A centrifuge drive on soft rubber mounts rocks at some critical speed, and ours must do so below 500 rpm, the lowest running speed. That takes about 3.5 kg hung under the motor. This part is that weight.

Measure from the centre of the motor's underside. The motor has three M6 threads, 14 mm deep, at radius 35 mm and 30, 150 and 270°, where 270° is the front. The machine's floor is 33 mm below, and the motor stand's uprights are 80 mm to the left and right. Keep 4 mm from all of them.

The weight also works the imbalance switch. At the front, 16.5 mm down, the switch's plunger waits at radius 75.5 and a fixed stop at 76.5. The weight should meet the plunger after 0.5 mm of sway. The switch is adjusted to it at assembly. 2,000 a year, in the motor's cooling air.

The switch and the mass settle this part between them. Meeting the plunger after 0.5 mm of sway asks for a radius of 75 mm, which also leaves 5 mm to the stand's uprights. A steel disc of that size weighs 3.5 kg at 25 mm thick: π x 75² x 25 mm³ x 7.85 g/cm³ = 3.47 kg, less a little for the holes. It ends 8 mm above the floor. Aluminium would need nearly three times the thickness, and there are only 33 mm.

It is laser cut from S235 plate. The cut edge can stay as it is, because the switch is set against it at assembly. The disc is round, so it can go on in any of three positions.

Three 6.6 mm holes at radius 35 match the motor's threads and are drilled through. M6 x 35 screws from below reach 10 mm into the motor. Zinc plating keeps rust away.

CAD program (OpenSCAD, mm):

```openscad
// Ballast. z = 0 is its lower face; its upper face, at z = 25, lies against the motor's underside.

$fn = 256;

CLEAR_6 = 6.6;
MOTOR_SCREW_R = 35;
MOUNT_ANGLES = [30, 150, 270];
BALLAST_R = 75;
BALLAST_T = 25;

module around(r, angles) {
    for (a = angles)
        translate([r * cos(a), r * sin(a)])
            children();
}

module ballast() {
    linear_extrude(BALLAST_T)
        difference() {
            circle(BALLAST_R);
            around(MOTOR_SCREW_R, MOUNT_ANGLES)
                circle(d = CLEAR_6);
        }
}

ballast();
```
